- Holds the servo inside a drone's right tail panel. Datum: centre of the servo arm's hub; x along the output axis towards the case, y aft, z up.
- Case: x 5.5 to 35.5, y −8 to 28, z ±7.5. Two lugs, x 9 to 17, z ±1, reach 6 beyond its ends, with 2.2 x 6.5 tapping screws at x 13, y −11 and 31.
- The arm, 20 long, points down and swings 25° each way. The lead leaves at x 35.5.
- The upper skin's inner face lies 18 to 20 above the hub.
- A flat cover closes the mouth at z −7.5: x −14 to 46, y −17 to 37, the same screws at x −9 and 41, y −12 and 32.
- Peak torque 2.4 N m, so up to 132 N in the pushrod at full swing.
- The servo is changed from below.
- 60 a year.

The servo must sit firmly under a reversing 132 N, yet come out from below. A sintered PA12 frame fits both the servo and the curved skin above, and no tool is needed.

The pocket's walls take the pushrod's force, but the 0.15 mm of play on each side of the case would let the servo shift 0.3 mm at each reversal, almost 1° at the arm. Friction under the lugs can't prevent it: at 0.2 it would ask 330 N of clamping from each screw, more than such small ones keep up in PA12. So both ends of the case are packed with polyester tape, about 0.15 mm on each, cut to clear the lugs. Sintered pockets vary, so the tape is built up in thin layers until the servo just pushes in by hand. It still pulls out from below, and a new servo is taped in the same way. The screws in the lugs take the torque: 2.4 N m over 42 mm is 57 N each. Their 1.7 mm pilots suit thread-forming screws.

A 3 mm roof closes the pocket. Above it only the outer walls, 2.5 mm thick, run on to the skin and are bonded there, which saves weight.

One side is open down to the mouth, so the servo goes in with its lead plugged. On the other side a bay leaves the arm free to swing. Four corner pilots, 8 mm deep, hold the cover.

The part in build123d (millimetres):

```python
"""Right tail servo frame. It is drawn as the left one, with the case at negative x, and mirrored at the end."""

import math
from collections import namedtuple
from functools import cache
from build123d import *

BOND = 0.1  # glue line
Panel = namedtuple("Panel", "rows camber wall hinge bay spar spar_d ribs servo pushrod eyes throw", defaults=[None] * 9)
ROOT_X = 145
JOINT_X = 630
CAP_X = 1715
ROOT_FOIL, JOINT_FOIL = (-212, 200, 0.14), (-135, 200, 0.145)  # leading edge, trailing edge, thickness; the section is NACA 24xx
SKIN = 0.95  # as formed from 1 mm sheet
EDGE = 0.2  # half the room between the skins at the trailing edge
CENTRE = Panel(((-JOINT_X, *JOINT_FOIL), (-ROOT_X, *ROOT_FOIL), (ROOT_X, *ROOT_FOIL), (JOINT_X, *JOINT_FOIL)), 0.02, SKIN, ribs=(147, 280, 415))
OUTER = Panel(((JOINT_X, *JOINT_FOIL), (CAP_X, 37, 286, 0.12)), 0.02, SKIN, hinge=0.75, bay=(968, 1700), spar=((632, 30), (1708, 135)), spar_d=20,
              ribs=(750, 870, 964, 1095, 1245, 1400, 1555), servo=1180, pushrod=140, eyes=(1000, 1300, 1670), throw=20)
TAIL_SPAN = 574
TAIL = Panel(((0, 984, 1207, 0.11), (TAIL_SPAN, 1008, 1268, 0.11)), 0, SKIN, hinge=0.7, bay=(32, 504), spar=((13, 1030), (550, 1054)), spar_d=12,
             ribs=(28, 160, 295, 430, 508), servo=389, pushrod=85, eyes=(70, 260, 470), throw=25)
STRINGER = (3, 6)  # spruce; no panel of the upper skins buckles under 4 MPa, against 2.6 MPa at 4 g
CENTRE_STRINGERS = {1: (-145, -108, -72, -36, 34, 68, 100, 130, 160), -1: (-162, -124, -84, -42, 42, 84, 125, 151)}  # y at the root, upper and lower
STRINGERS = {  # panel, length, first and last station, and for each one its skin and its y at these stations
    "Centre stringer": (CENTRE, 412, ROOT_X + 0.5, 554, [(side, y, 0.7 * y if y < 0 else y) for side, row in CENTRE_STRINGERS.items() for y in row]),
    "Wing stringer": (OUTER, 1066, 632, 1700, [(1, -98, 62), (1, -60, 90), (1, -9, 114), (1, 22, 154), (1, 56, 180), (-1, -88, 70), (-1, 3, 154), (-1, 48, 180)]),
    "Root stringer": (OUTER, 337, 632, 965, [(1, 86, 106), (1, 126, 146), (1, 158, 183), (-1, -48, -3), (-1, 92, 118), (-1, 142, 168)]),
    "Tail stringer": (TAIL, 487, 26, 509, [(side, *ends) for side in (1, -1) for ends in ((1043, 1071), (1092, 1146))])}
SERVO_T, SERVO_Y, SERVO_X = 15, (-8, 28), (-35.5, -5.5)  # case, about the arm's hub
SERVO_BAY = (-46, 14, -17, 37)
SERVO_WALL = 2.5
SERVO_ROOF = 3
SERVO_SCREWS = [(x, y) for x in (-41, 9) for y in (-12, 32)]
ADD, CUT, KEEP = Mode.ADD, Mode.SUBTRACT, Mode.INTERSECT
HERE = Location()


def facing(origin, z, x=None):
    """The place at origin whose z points along z."""
    return Plane(origin=origin, x_dir=x, z_dir=z).location


def point(place, x=0, y=0, z=0):
    return (place * Pos(x, y, z)).position


def block(x0, x1, y0, y1, z0, z1, mode=ADD, at=HERE, r=0):
    """A pad or pocket between these faces, with its upright corners rounded by r."""
    with BuildSketch(Plane(at * Pos((x0 + x1) / 2, (y0 + y1) / 2, min(z0, z1)))) as plan:
        RectangleRounded(abs(x1 - x0), abs(y1 - y0), r) if r else Rectangle(abs(x1 - x0), abs(y1 - y0))
    extrude(plan.sketch, abs(z1 - z0), mode=mode)


def posts(spots, d, z0, z1, mode=ADD, at=HERE):
    """Round bosses or holes along z."""
    with BuildSketch(Plane(at * Pos(0, 0, min(z0, z1)))) as plan:
        with Locations(*spots):
            Circle(d / 2)
    extrude(plan.sketch, abs(z1 - z0), mode=mode)


def prism(outline, z0, z1, mode=ADD, at=HERE, r=0):
    """A polygon, its corners rounded by r, extruded along z."""
    plane = Plane(at * Pos(0, 0, z0))
    with BuildSketch(plane) as plan:
        Polygon(*outline, align=None)
        if r:
            fillet(plan.vertices(), r)
    extrude(plan.sketch, z1 - z0, dir=plane.z_dir, mode=mode)


def closed(*runs):
    """A closed outline: a spline through each run of points, and straight lines between the runs."""
    edges = []
    for run, following in zip(runs, [*runs[1:], runs[0]]):
        if len(run) > 1:
            edges.append(Edge.make_spline(run, parameters=list(range(len(run)))))
        if (run[-1] - following[0]).length > 1e-6:
            edges.append(Edge.make_line(run[-1], following[0]))
    return Wire(edges)


def steps(a, b, count):
    return [a + (b - a) * k / count for k in range(count + 1)]


def solve(rising, low, high):
    """Where a rising function passes zero."""
    for _ in range(32):
        middle = (low + high) / 2
        low, high = (middle, high) if rising(middle) < 0 else (low, middle)
    return middle


def foil(panel, x, s, side, wall=0.0):
    """The point y + zj of the upper (1) or lower (-1) surface at s * s of the chord, wall under the skin."""
    def on_row(row):
        _, front, rear, thick = row

        def at(s):
            u, chord = s * s, rear - front
            half = 5 * thick * chord * (0.2969 * s - 0.126 * u - 0.3516 * u ** 2 + 0.2843 * u ** 3 - 0.1036 * u ** 4) + (panel.wall + EDGE) * u
            mean = panel.camber * chord * ((0.8 * u - u * u) / 0.16 if u < 0.4 else (0.2 + 0.8 * u - u * u) / 0.36)
            return complex(front + u * chord, mean + side * half)

        way = at(s + 1e-5) - at(s - 1e-5)
        return at(s) - side * 1j * way / abs(way) * wall

    k = min(max(sum(row[0] <= x for row in panel.rows) - 1, 0), len(panel.rows) - 2)
    a, b = panel.rows[k:k + 2]
    return on_row(a) + (on_row(b) - on_row(a)) * (x - a[0]) / (b[0] - a[0])


def foil_z(panel, x, y, side, wall=0.0):
    return foil(panel, x, solve(lambda s: foil(panel, x, s, side, wall).real - y, 0, 1), side, wall).imag


def foil_middle(panel, x, y):
    """The point half way between the skins, and half the thickness there."""
    top, bottom = foil_z(panel, x, y, 1), foil_z(panel, x, y, -1)
    return complex(y, (top + bottom) / 2), (top - bottom) / 2


def foil_run(panel, x, side, wall=0.0, to=1.0):
    return [Vector(x, p.real, p.imag) for p in (foil(panel, x, s, side, wall) for s in steps(0, math.sqrt(to), 18))]


def foil_ring(panel, x, wall=0.0, to=1.0, move=lambda p: p):
    upper, lower = ([move(p) for p in foil_run(panel, x, side, wall, to)] for side in (1, -1))
    return closed(lower[:0:-1] + upper)


def foil_stations(panel, x0, x1):
    return [x0, *(row[0] for row in panel.rows[1:-1] if x0 < row[0] < x1), x1]


@cache
def foil_body(panel, x0, x1, wall=0.0, to=1.0):
    return Solid.make_loft([foil_ring(panel, x, wall, to) for x in foil_stations(panel, x0, x1)], True)


def line_frame(panel, a, b):
    """The place at a whose x runs to b; both are (x, y), half way between the skins."""
    start, end = (Vector(x, y, foil_middle(panel, x, y)[0].imag) for x, y in (a, b))
    way = (end - start).normalized()
    return facing(start, way.cross(Vector(0, 0, 1).cross(way)), way)


def on_line(line, x):
    """That line's place where it passes the station x."""
    return line * Pos((x - line.position.X) / Plane(line).x_dir.X, 0, 0)


@cache
def hinge_line(panel):
    return line_frame(panel, *[(x, foil(panel, x, math.sqrt(panel.hinge), 1).real) for x in panel.bay])


@cache
def servo_seat(panel):
    """The hub of the servo's arm: the servo lies flush with the lower skin."""
    ahead = on_line(hinge_line(panel), panel.servo) * Pos(0, -panel.pushrod, 0)
    skin = min(foil_z(panel, p.X, p.Y, -1) for p in (point(ahead, x, y) for x in SERVO_BAY[:2] for y in steps(*SERVO_BAY[2:], 4)))
    return ahead * Pos(0, 0, skin - 0.2 + SERVO_T / 2 - ahead.position.Z)


ROUTED = 2.2  # radius in the corners of routed openings


@cache
def stringers(panel):
    """Name, skin, length and place of each stringer; x runs along its glue face, and z into the wing."""
    found = []
    for name, (owner, length, x0, x1, rows) in STRINGERS.items():
        for side, y0, y1 in rows * (owner is panel):
            under = lambda x, y: Vector(x, y, foil_z(panel, x, y, side, panel.wall + BOND))
            a, b = under(x0, y0), under(x1, y1)
            middle = (a + b) / 2
            proud = Vector(0, 0, side * max(side * (middle - under(middle.X, middle.Y)).Z, 0))
            across = under(middle.X, middle.Y + 1) - under(middle.X, middle.Y - 1)
            found.append((name, side, length, facing(a - proud, across.cross(b - a) * side, b - a)))
    return found


def notch(place, x0, x1, wider=0.0):
    """A stringer's seat, which flares toward the skin."""
    w, floor = (STRINGER[0] + wider) / 2 + BOND, STRINGER[1] + BOND
    prism([(w, floor), (-w, floor), (-w - 1.6, -2), (w + 1.6, -2)], x0, x1, CUT, place * Plane.YZ.location)


SERVO_EARS = (-17, -9, 6)  # flat lugs: their edges along the output's axis, and their reach
SERVO_EAR_Z = (-1, 1)  # their faces, amid the case so that it serves on either side
SERVO_EAR_SCREWS = [(sum(SERVO_EARS[:2]) / 2, y + way * SERVO_EARS[2] / 2) for y, way in zip(SERVO_Y, (-1, 1))]


def servo_frame(panel):
    """A pocket that the servo is screwed into, bonded under the upper skin"""
    x0, x1, y0, y1 = SERVO_BAY
    floor, roof, wall = -SERVO_T / 2, SERVO_T / 2, SERVO_WALL
    with BuildPart() as frame:
        block(x0, x1, y0, y1, floor, 60, r=ROUTED)
        add(servo_seat(panel).inverse() * foil_body(panel, panel.servo - 80, panel.servo + 60, panel.wall + BOND, 0.9), mode=KEEP)
        block(x0, x1, y0, y1, floor, 0, r=ROUTED)
        block(x0 + wall, x1 - wall, y0 + wall, y1 - wall, roof + SERVO_ROOF, 60, CUT, r=3)
        block(SERVO_X[0] - 0.15, SERVO_X[1] + 0.15, SERVO_Y[0] - 0.15, SERVO_Y[1] + 0.15, floor, roof, CUT)  # tape on the case's ends takes up the play along y
        block(SERVO_EARS[0] - 0.15, SERVO_EARS[1] + 0.15, SERVO_Y[0] - SERVO_EARS[2] - 0.3, SERVO_Y[1] + SERVO_EARS[2] + 0.3, floor, SERVO_EAR_Z[1], CUT)
        block(SERVO_X[1], x1 - 2, SERVO_Y[0] - 1.5, SERVO_Y[1] - 5, floor, roof, CUT)
        block(x0 - 1, SERVO_X[0], SERVO_Y[0] + 4, SERVO_Y[1] - 4, floor, roof, CUT)  # open to the mouth, so that the servo goes in with its lead plugged
        posts(SERVO_SCREWS, 1.7, floor, floor + 8, CUT)
        posts(SERVO_EAR_SCREWS, 1.7, floor, SERVO_EAR_Z[1] + 5.5, CUT)
        for _, side, length, line in stringers(panel):
            if side > 0:
                way = servo_seat(panel).inverse() * line
                step = STRINGER[0] if abs(on_line(way, x0).position.Y - y0) < STRINGER[0] else 0  # for a stringer along the front wall; the tail's two pass clear of this frame, so nothing is cut here
                notch(way * Pos(0, step), 0, length, 2 * step)
    return frame.part


@cache
def make_left_tail_servo_frame():
    return servo_frame(TAIL)


piece = make_left_tail_servo_frame()

with BuildPart() as twin:
    mirror(piece, Plane.YZ)

result = twin.part
```
